- Holds the encoder magnet on the rear end of a motor shaft, and keeps the preload on the rotor's bearings. Depths run rearward from the joint's mounting face.
- Shaft: 2.994 mm, ending at 32.0. Bonded, cured under 5 N toward the front.
- Rear bearing: inner ring's rear face at 30.6, 4.3 mm outside; the outer ring, from 6 mm, stands still.
- Magnet: disc 6 × 2 mm, magnetised across its diameter.
- Sensor chip: front face at 34.9. It wants the magnet 0.5 to 1.2 mm away and centred.
- Surrounding fixed bore: 8.6 mm, to depth 33.6.
- Speed up to 3,492 rpm; 1,500 a year.

Steel round the magnet would draw its field away from the sensor, so the holder is brass, which also turns cleanly at this size.

The magnet's seat and the shaft bore are cut in one chucking, because any offset between them shows up as an angle error. The seat is 6.05 mm across with its floor at 32.1. The magnet's face then lies at 34.1, 0.8 mm from the chip. The seat is 1.5 mm deep, so the magnet stands 0.5 mm out of the brass.

The 3.05 mm bore leaves a gap for the bond, and lets the holder slide forward until it meets the bearing. There a nose, 4.7 mm across and 0.3 mm high, presses on the inner ring and stays clear of the outer one. The body is 7.6 mm across, which leaves 0.5 mm to the fixed bore and nearly 0.8 mm of wall round the magnet.

The part in OpenSCAD (millimetres):

```openscad
// Magnet holder.

$fn = 96;

// F683-2RS
ROTOR_BEARING_BORE = 3;
ROTOR_BEARING_INNER_LAND = 4.3;
EDGE = 0.2;
GLUE = 0.05;
NOSE = 0.3;  // a raised hub that touches only an inner ring
ROTOR_NOSE_D = ROTOR_BEARING_INNER_LAND + 0.4;
REAR_BEARING_BACK = 30.6;
HOLDER_D = 7.6;
HOLDER_BORE = ROTOR_BEARING_BORE + GLUE;
HOLDER_BACK = 33.6;
SENSE_D = 6;
SENSE_AT = 32.1;

module half_section() {
    bore_r = HOLDER_BORE / 2;
    nose_r = ROTOR_NOSE_D / 2;
    holder_r = HOLDER_D / 2;
    sense_r = (SENSE_D + GLUE) / 2;
    shoulder = REAR_BEARING_BACK + NOSE;

    polygon([
        [bore_r, REAR_BEARING_BACK + EDGE],
        [bore_r + EDGE, REAR_BEARING_BACK],
        [nose_r, REAR_BEARING_BACK],
        [nose_r, shoulder],
        [holder_r - EDGE, shoulder],
        [holder_r, shoulder + EDGE],
        [holder_r, HOLDER_BACK - EDGE],
        [holder_r - EDGE, HOLDER_BACK],
        [sense_r + EDGE, HOLDER_BACK],
        [sense_r, HOLDER_BACK - EDGE],
        [sense_r, SENSE_AT],
        [bore_r, SENSE_AT]
    ]);
}

module holder() {
    rotate_extrude() half_section();
}

holder();
```
